Upper skin of a folding camera drone, which also traps the front arms. Sizes in mm from the floor amid the rotors, nose +y, z up.

- Deck rim at z 34: keyhole outline, nose y 95.7, head 64 wide, waist 41, tail y -52.6; wall 1.2.
- Screws 1.7 from below: (±15.3, 30.5), (±15.3, 58.5), (±3.8, -46.3); joint z 32.5.
- Hinge posts 3.8 across at (±24, 47), up to z 35.5. Arm eyes end at z 32.9; thrust lifts them with 7 N, 6 outboard.
- Detent leaves' top edges: z 32.3, x ±17.4.
- Turret: foot 27 across, with a tab 23.6 wide to 14.6 behind, seat z 41.9 at (0, -21.8), screws 8.2 ahead and behind, lead slot 11 x 5.6.
- Snap-in oval panel, 9.1 x 18.3, at y 44.8.
- Power switch: top z 35 at (0, 4), 2.5 N, 0.25 travel.
- The board below sheds 2 W.
- 100,000 a year.

One ABS moulding, 1.2 mm thick, does all of this. A doubly curved crown and flanks of 11 mm radius stiffen the thin skin.

Six bosses, 3.8 mm across, take the screws; they are cored through to the wall. Two hubs slip over the hinge posts and end 0.15 mm above the eyes, so the arms turn but can't climb off. A 1 mm lip outboard of each hub takes the thrust at the arm's root. Pins keep the detent leaves down in their slots.

The power button needs no piece of its own. It is a tongue of the skin, freed by a slit, with a neck 3.5 mm wide and 0.95 mm thick. It bends 0.45 mm: 0.2 mm of gap, then the switch's travel.

Five slanted slots in each flank let the board's heat out. Recesses take the turret's foot and the oval panel, whose legs hook under two ribs. The nose has a shallow recess.

The part in CadQuery (millimetres):

```python
"""Top shell."""

import math
import cadquery as cq

WALL = 1.2
THIN = 1.0
DRAFT = 1.0
PLAY, FOLD_PLAY = 0.2, 0.15  # between moulded pieces that move on each other; in the greased hinges of the arms
DECK = 24.5
RIM = 34.0
CROWN = 44.0
DECK_TOP = DECK + WALL
NOSE_Y, TAIL_Y, WAIST = 95.7, -32.1, 20.5
HEAD_ARCS = [(36, 30), (22, 59), (40, 81), (74, 102), (15, 133)]
SMALL_CLEAR = 1.7
LONG_PILOT, LONG_BOSS = 1.35, 3.8
SHELL_WALL, SHELL_STEP, SIDE_R, SIDE_SUNK, CREASE_R = 1.2, 0.15, 11.0, 0.6, 2.5
CROWN_Y, CROWN_ALONG_R, CROWN_ACROSS_R = 5.0, 850, 190
RECESS_Y, RECESS_Z, RECESS_TILT, RECESS_RISE = 60.7, 39.6, 5.6, 3.4
RECESS_FLOOR = [(10.1, 0, 4.2), (13.9, 40, 1)]  # right-hand corners, from the floor's rear edge
RECESS_MOUTH = [(11.7, -4.7, 7.0), (22.6, 40, 1)]
OVAL_Y, OVAL_W, OVAL_L, OVAL_GAP, OVAL_SINK = 44.8, 9.1, 18.3, 0.25, 1.0
CLIP_W, CLIP_Z, BARB = 4.6, 35.2, 0.35
BUTTON_Y, BUTTON_D, BUTTON_SLIT, BUTTON_NECK, BUTTON_ROOT_Y, BUTTON_DISH = 2.2, 8.0, 0.7, 3.5, -3.3, 6.4
VENT_X, VENT_Y, VENT_W, VENT_L, VENT_SINK = 16.9, -19.3, 3.8, 22.4, 0.7
VENT_COUNT, VENT_PITCH, VENT_SLOT, VENT_SLANT = 5, 3.3, 1.0, 22
VENT_Z, VENT_FALL, VENT_BEVEL = 40.9, 3.8, 20  # middle of the trough's mouth, its fall across the flank, slope of its sides
TOWERS = [(s * 15.3, y) for y in (30.5, 58.5) for s in (1, -1)]
TAIL_SCREWS = [(s * 3.8, -46.3) for s in (1, -1)]
BOSS_JOINT_Z = 32.5
LUGS = [(-4.0, WAIST), (18.0, WAIST), (-35.0, 20.3), (66.0, 31.4)]  # y and half width of the rim
TURRET_Y = -21.8
TURRET_FOOT_R = 13.5
TURRET_SEAT = 41.9
TAB_HALF, TAB_BACK, TAB_R = 11.8, 14.6, 1.6
TURRET_SCREWS = [(0, 8.2), (0, -8.2)]
TURRET_SLOT = (11.0, 5.6, 1.0)
BOARD_Z = 29.0
BOARD_T = 1.0
SWITCH_H = 5.0
SWITCH_GAP = 0.2
SWITCH_Y, TONGUE_T, TONGUE_ROOT = BUTTON_Y + 1.8, 0.95, (4.5, 2.5)  # the shell is thinned round the tongue's root, by half width and length
FRONT_LIP = [(30.1, 46.2), (30.65, 53.6)]
ROOT_H = 7.0
EYE_R = 6.2
POST_D = 3.8
HUB_D = 6.1
NOTCH = 0.6
FRONT_PIVOT, FRONT_Z = (24, 47), DECK_TOP + PLAY
LEAF_T = 0.3
LEAF_W = 5.5
LEAF_BEND_R = 1.2
LEAF_BEND = 45
LEAF_FLAT = 0.8
LEAF_Z = 0.9
LEAF_PRELOAD = 0.55
LEAF_RISE = (2 * LEAF_BEND_R + LEAF_T) * (1 - math.cos(math.radians(LEAF_BEND))) + LEAF_FLAT * math.sin(math.radians(LEAF_BEND))
LEAF_BACK = EYE_R - NOTCH - LEAF_PRELOAD + LEAF_RISE + LEAF_T  # from the pivot to the leaf's far face
LEAF_KEEPER = 8.0
SIDES = (1, -1)


def lean(height, degrees=DRAFT):
    return abs(height) * math.tan(math.radians(degrees))


def polar(r, degrees):
    return r * math.cos(math.radians(degrees)), r * math.sin(math.radians(degrees))


def normals(plan):
    """The outward direction of the straight that follows each circle."""
    return [math.atan2(b[1] - a[1], b[0] - a[0]) - math.acos(max(-1, min(1, (a[2] - b[2]) / math.dist(a[:2], b[:2]))))
            for a, b in zip(plan, plan[1:] + plan[:1])]


def sketch(plan, z=0.0, inset=0.0):
    """The plan's outline at height z, drawn in by inset."""
    if len(plan) == 1:
        x, y, r = plan[0]
        return cq.Wire.makeCircle(r - inset, cq.Vector(x, y, z), cq.Vector(0, 0, 1))
    ways, arcs = normals(plan), []
    for (x, y, r), a, b in zip(plan, ways[-1:] + ways, ways):
        turn = (b - a) % math.tau if r > 0 else -((a - b) % math.tau) if r < 0 else math.remainder(b - a, math.tau)
        kept = max(r - inset, 0.2) if r > 0 else min(r - inset, -0.2) if r < 0 else 0
        shift = (r - inset - kept) / math.cos(turn / 2) if kept != r - inset else 0
        centre = cq.Vector(x + shift * math.cos(a + turn / 2), y + shift * math.sin(a + turn / 2), z)
        arcs.append([centre + cq.Vector(math.cos(t), math.sin(t), 0) * kept for t in (a, a + turn / 2, a + turn)])
    edges = []
    for (start, middle, end), (following, _, _) in zip(arcs, arcs[1:] + arcs[:1]):
        touching = (following - end).Length < 1e-4
        if (end - start).Length > 1e-6:
            edges.append(cq.Edge.makeThreePointArc(start, middle, following if touching else end))
        if not touching:
            edges.append(cq.Edge.makeLine(end, following))
    return cq.Wire.assembleEdges(edges)


def corners(points):
    """The plan of a polygon whose corners (x, y, radius) are rounded."""
    ways, plan = normals([(p[0], p[1], 0) for p in points]), []
    for p, a, b in zip(points, ways[-1:] + ways, ways):
        turn = math.remainder(b - a, math.tau)
        r = math.copysign(p[2], turn) if len(p) > 2 else 0
        plan.append((p[0] - r / math.cos(turn / 2) * math.cos(a + turn / 2), p[1] - r / math.cos(turn / 2) * math.sin(a + turn / 2), r))
    return plan


def block(x0, x1, y0, y1, r=0.0):
    (x0, x1), (y0, y1) = sorted((x0, x1)), sorted((y0, y1))
    return corners([(x0, y0, r), (x1, y0, r), (x1, y1, r), (x0, y1, r)])


def centred(x, y, w, l, r=0.0):
    return block(x - w / 2, x + w / 2, y - l / 2, y + l / 2, r)


def stadium(x, y, width, length, degrees=90):
    dx, dy = polar((length - width) / 2, degrees)
    return [(x - dx, y - dy, width / 2), (x + dx, y + dy, width / 2)]


def discs(places, d):
    return [[(x, y, d / 2)] for x, y in places]


def flipped(plan):
    return [(-p[0], *p[1:]) for p in reversed(plan)]


def both(plan):
    return [plan, flipped(plan)]


def drafted(plan, root, tip, draft=DRAFT, inset=0.0):
    """A solid with the plan at height root, which narrows toward height tip."""
    if not draft:
        return cq.Solid.extrudeLinear(sketch(plan, root, inset), [], cq.Vector(0, 0, tip - root))
    return cq.Solid.makeLoft([sketch(plan, root, inset), sketch(plan, tip, inset + lean(tip - root, draft))], True)


def pads(plans, root, tip, draft=DRAFT, inset=0.0):
    return cq.Workplane("XY").newObject([drafted(plan, root, tip, draft, inset) for plan in plans]).combine()


def bosses(places, d, root, tip, draft=DRAFT):
    """Round bosses that are d across at their tip."""
    return pads(discs(places, d + 2 * lean(tip - root, draft)), root, tip, draft)


def body_plan():
    """The keyhole: tail, hollow of the neck, and the head's arcs to the nose."""
    x, y, heading, arcs = 0.0, NOSE_Y, 0, []
    for r, end in HEAD_ARCS:
        arcs.append((x - polar(r, heading)[1], y - polar(r, heading)[0], r))
        x, y, heading = arcs[-1][0] + polar(r, end)[1], arcs[-1][1] + polar(r, end)[0], end
    neck = (x - WAIST) / (1 - polar(1, heading)[1])
    right = [(WAIST + neck, y + polar(neck, heading)[0], -neck), *arcs[:0:-1]]
    return [(0, TAIL_Y, WAIST), *right, arcs[0], *flipped(right)]


BODY = body_plan()


def crown(sunk=0.0):
    """All that lies under the doubly curved top, lowered by sunk."""
    half, sag = 40, 40 ** 2 / (2 * CROWN_ACROSS_R)
    sections = []
    for y in (-65, -10, 45, 100):
        z = CROWN - sunk - (y - CROWN_Y) ** 2 / (2 * CROWN_ALONG_R)
        sections.append(
            cq.Workplane("XZ", origin=(0, y, 0))
            .bezier([(-half, z - sag), (0, z + sag), (half, z - sag)])
            .lineTo(half, z - 25)
            .lineTo(-half, z - 25)
            .close()
            .val()
        )
    return cq.Workplane(obj=cq.Solid.makeLoft(sections))


def pillow(sunk=0.0):
    """The keyhole with its rounded flank."""
    top = RIM - SIDE_SUNK + SIDE_R - sunk
    return pads([BODY], RIM - 4, top, 0, SHELL_STEP + sunk).faces(">Z").edges().fillet(SIDE_R - sunk)


def nose_recess(grown):
    rings = [sketch(corners(half + flipped(half)), z - grown, -grown * 0.35) for half, z in ((RECESS_FLOOR, 0), (RECESS_MOUTH, RECESS_RISE))]
    place = cq.Location(cq.Vector(0, RECESS_Y, RECESS_Z), cq.Vector(1, 0, 0), -RECESS_TILT)
    return cq.Workplane(obj=cq.Solid.makeLoft(rings, True).moved(place))


def turret_plan(y=0.0):
    """The turret's foot: a circle with a square tab behind."""
    hollow = (TAB_HALF + 1, y - math.sqrt((TURRET_FOOT_R + 1) ** 2 - (TAB_HALF + 1) ** 2), -1)
    right = [(TAB_HALF - TAB_R, y - TAB_BACK + TAB_R, TAB_R), hollow]
    return [*right, (0, y, TURRET_FOOT_R), *flipped(right)]


OVAL = stadium(0, OVAL_Y, OVAL_W, OVAL_L)
CLIP_X = OVAL_W / 2 - BARB + 0.1  # the faces that the oval panel's legs lie against


def vent_troughs(sunk):
    """The bevelled trough on each flank; with sunk, the swell behind it."""
    if sunk:
        return pads(both(stadium(VENT_X, VENT_Y, VENT_W, VENT_L)), CROWN, RIM - 4, 0.6, -0.05 - sunk * 0.7)
    mouth = stadium(VENT_X + lean(VENT_FALL / 2, VENT_BEVEL), VENT_Y, VENT_W, VENT_L)
    return pads(both(mouth), CROWN, VENT_Z - VENT_FALL, VENT_BEVEL, -lean(CROWN - VENT_Z, VENT_BEVEL))


def shell_skin(sunk=0.0):
    """The top shell's outer body; with sunk, the room under it."""
    skin = pillow(sunk).intersect(crown(sunk))
    if not sunk:
        skin = skin.faces(">Z").edges().fillet(CREASE_R)
    return (
        skin.cut(nose_recess(sunk))
        .cut(pads([turret_plan(TURRET_Y)], CROWN + 1, TURRET_SEAT - sunk, 2, -0.5 - sunk * 0.8))
        .cut(vent_troughs(sunk).cut(pillow(VENT_SINK + sunk * 0.8)))
        .cut(pads([OVAL], CROWN + 1, RIM, 0, -OVAL_GAP - sunk * 0.8).cut(crown(OVAL_SINK + sunk * 0.9)))
    )


def lip(ends):
    return [(x, y, THIN / 2) for x, y in ends]


leaf_ends = [(s * (FRONT_PIVOT[0] - LEAF_BACK + LEAF_T / 2), FRONT_PIVOT[1] + t * LEAF_KEEPER) for s in SIDES for t in SIDES]
posts = [(s * FRONT_PIVOT[0], FRONT_PIVOT[1]) for s in SIDES]
eye_top = FRONT_Z + ROOT_H + FOLD_PLAY
room = shell_skin(SHELL_WALL)

fittings = (
    bosses(TOWERS + TAIL_SCREWS, LONG_BOSS, CROWN, BOSS_JOINT_Z)
    .union(bosses(posts, HUB_D, CROWN, eye_top, 0.6))
    .union(bosses(leaf_ends, 1.8, CROWN, FRONT_Z + LEAF_Z + LEAF_W + PLAY))
    .union(bosses([(0, SWITCH_Y)], 1.9, CROWN, BOARD_Z + BOARD_T + SWITCH_H + SWITCH_GAP))
    .union(pads([block(s * CLIP_X, s * (CLIP_X + 1.2), OVAL_Y - CLIP_W / 2 - 0.6, OVAL_Y + CLIP_W / 2 + 0.6) for s in SIDES], CROWN, CLIP_Z, 0.6))
    .union(pads([block(s * (half - 1.3), s * (half - 3.4), y - 0.6, y + 0.6) for y, half in LUGS for s in SIDES], CROWN, RIM - 1.8, 0.6))
    .union(pads(both(lip(FRONT_LIP)), CROWN, RIM, inset=-lean(CROWN - RIM) - 0.1))
    .intersect(shell_skin(SHELL_WALL / 2))
)

# the bosses are cored to the wall
cores = (
    pads(discs(TOWERS + TAIL_SCREWS, LONG_PILOT + 0.04), BOSS_JOINT_Z, CROWN, 0.5)
    .union(pads(discs(posts, POST_D + 0.1), eye_top, CROWN, 0.6))
    .intersect(room)
)

shell = (
    shell_skin()
    .intersect(cq.Workplane("XY", origin=(0, 0, RIM)).box(200, 300, 20, centered=(True, True, False)))
    .cut(room)
    .union(fittings)
    .union(pads(both(lip(FRONT_LIP)), RIM + 0.1, eye_top))
    .cut(pads(discs(TOWERS + TAIL_SCREWS, LONG_PILOT + 0.6), BOSS_JOINT_Z - 0.05, BOSS_JOINT_Z + 0.35, 45))
    .cut(cores)
    .cut(pads(discs(posts, POST_D + 0.7), eye_top - 0.05, eye_top + 0.35, 45))
)

# Vents: five slanted slots in the trough on each flank
slots = [stadium(VENT_X, VENT_Y - 0.2 + (k - VENT_COUNT // 2) * VENT_PITCH, VENT_SLOT, VENT_W + 0.1, -VENT_SLANT) for k in range(VENT_COUNT)]
shell = shell.cut(pads([plan for slot in slots for plan in both(slot)], RIM - 1, CROWN, 0))

# Power button: a dished tongue, freed by a keyhole slit, that bends at its thinned neck until its stem clicks the switch
neck_l = BUTTON_Y - BUTTON_ROOT_Y
slit = (
    cq.Sketch()
    .circle(BUTTON_D / 2 + BUTTON_SLIT)
    .push([(0, -neck_l / 2)])
    .rect(BUTTON_NECK + 2 * BUTTON_SLIT, neck_l)
    .rect(BUTTON_NECK, neck_l, mode="s")
    .reset()
    .circle(BUTTON_D / 2, mode="s")
)
shell = (
    shell
    .cut(pads([block(-TONGUE_ROOT[0], TONGUE_ROOT[0], BUTTON_ROOT_Y - TONGUE_ROOT[1], BUTTON_Y - BUTTON_DISH / 2 - 0.2, 1)], CROWN - 2, CROWN - TONGUE_T - 0.1, 0))
    .cut(pads([block(-BUTTON_NECK / 2 - 0.4, BUTTON_NECK / 2 + 0.4, BUTTON_ROOT_Y - 1, BUTTON_Y - BUTTON_DISH / 2 - 0.2)], CROWN - 2, CROWN - TONGUE_T, 0))
    .cut(cq.Workplane("XY", origin=(0, BUTTON_Y, CROWN - 2)).placeSketch(slit).extrude(3))
    .cut(pads(discs([(0, BUTTON_Y)], BUTTON_DISH + 0.8), CROWN + 0.2, CROWN - 0.25, 50))
)

# Slots for the oval panel's legs
shell = shell.cut(pads([block(s * (CLIP_X - 1.7), s * CLIP_X, OVAL_Y - CLIP_W / 2 - PLAY, OVAL_Y + CLIP_W / 2 + PLAY) for s in SIDES], CROWN - 4, CROWN, 0))

# Turret screws and lead
shell = shell.cut(pads(discs([(x, TURRET_Y + y) for x, y in TURRET_SCREWS], SMALL_CLEAR) + [centred(0, TURRET_Y, *TURRET_SLOT)], CROWN - 4, CROWN, 0))

result = shell
```
